- Holds the screw that pushes a robot's rear track axle back to tension the track. Datum: inner face of the unit's outer plate, in line with the screw.
- Outer plate: four M4 screws in one upright row, at ±11 and ±22 from the screw's height.
- Tension screw: M6 × 35, lengthwise, 5.5 mm inside the plate. Its lock nut, 10 across flats, tightens on the lug's rear end.
- The access window for the spanner starts 7 mm behind the row of M4 screws.
- A motor lies 25 mm inside the plate; roller ends pass 34.9 mm above and below.
- Push: about 300 N, half of what the track puts on its axle at peak drive.
- Mud and water. Ten a year.

The screw pushes 5.5 mm off the plate, so it tries to tip the lug. The foot is 14 mm long, 7 mm to each side of the screw row. The tipping moment, 300 × 5.5 = 1,650 N mm, then asks only about 240 N from the four M4 screws together.

That length also brings the rear end level with the edge of the window, where a spanner reaches the lock nut. The nut has to lie wholly in that window: a flat stays 0.5 mm inside the plate's inner face, but the corners swing about 0.3 mm past it as the nut turns.

The lug is 12 mm deep, which leaves 3.5 mm of metal behind the M6 thread and gives the M4 screws full threads. At 54 mm high it leaves 3 mm of metal beyond the outer screws and stays clear of the rollers.

It is a plain block milled from 6061 bar. Five tapped holes are all the detail it needs.

The part in FreeCAD (millimetres):

```python
"""Jack lug. It lies on the inner face of the outer plate, at x = 0. The head of its screw pushes back the outer end of the rear axle"""

import FreeCAD as App
import Part
from FreeCAD import Vector


def pairs(*points):
    """Each point and its twin on the other side of the first axis."""
    return [(u, side * v) for u, v in points for side in (1, -1)]


STRAP_Z = 22
LUG_T = 12
LUG_LENGTH = 14
JACK_X = 5.5
LUG_BOLTS, JACK_LUG_BOLTS = pairs((0, 11)), pairs((0, STRAP_Z))


def track_lug(bolts, bore):
    half = max(z for _, z in bolts) + 5
    block = Part.makeBox(LUG_T, LUG_LENGTH, 2 * half, Vector(-LUG_T, -LUG_LENGTH / 2, -half))
    corners = [e for e in block.Edges if abs(e.CenterOfMass.x + LUG_T / 2) < 0.001]
    block = block.makeFillet(2, corners)
    holes = [Part.makeCylinder(4 / 2, LUG_T, Vector(-LUG_T, y, z), Vector(1, 0, 0)) for y, z in bolts]
    holes.append(Part.makeCylinder(bore / 2, LUG_LENGTH, Vector(-JACK_X, -LUG_LENGTH / 2, 0), Vector(0, 1, 0)))
    return block.cut(holes)


lug = track_lug(LUG_BOLTS + JACK_LUG_BOLTS, 6)

result = lug
Part.show(result)
```
